Between a 120 mm fan and the metal fins that it leans on, each corner needs something soft to stop buzzing; the fan's front corners get the same, under the wire clips, which makes eight a fan and 1.6 million a year. Measured from the fan's axis, the recess for each is 0.5 mm deep and is one quarter of a 118.3 mm square with 6.15 mm corners, less a circle of 68.85 mm radius, with the two thin tips that this leaves rounded to a 1.95 mm radius, and at (52.5, 52.5) it has a hole whose mouth is up to 6.5 mm wide and must stay open for a clip's hook. The clips press each rear corner with about 3.3 N, and the fins may reach 80 °C.

At this number, and with a flat shape, the pad should fall from a sheet in one stroke. It is cut with a steel-rule die from self-adhesive EPDM, which stays elastic at 80 °C and needs no separate glue.

The sheet is 1 mm thick. Half sits in the recess, which takes any sideways push, and half stands proud, so the fan's hard frame never touches the fins. The outline is 0.15 mm inside the recess all round, enough for placing by hand. A 7 mm hole clears the 6.5 mm mouth. The two thin tips beside the air opening are rounded to 1.8 mm; sharp ones would tear in the die and peel first.

The part in OpenSCAD (millimetres):

```openscad
// Corner pad.

$fn = 96;

FAN = 120;
FAN_CORNER = 7;
HOLE_PITCH = 105;
PAD_T = 1;
PAD_W = 118;
PAD_R = 69;
PAD_TIP = 1.8;
PAD_HOLE = 7;

// Rounds the outer corners of a 2D shape.
module round_corners(r) {
    offset(r = r) offset(delta = -r) children();
}

linear_extrude(PAD_T)
    difference() {
        round_corners(PAD_TIP)
            difference() {
                round_corners(FAN_CORNER - (FAN - PAD_W) / 2)
                    square(PAD_W / 2);
                circle(r = PAD_R, $fn = 360);
            }
        translate([HOLE_PITCH / 2, HOLE_PITCH / 2])
            circle(d = PAD_HOLE);
    }
```
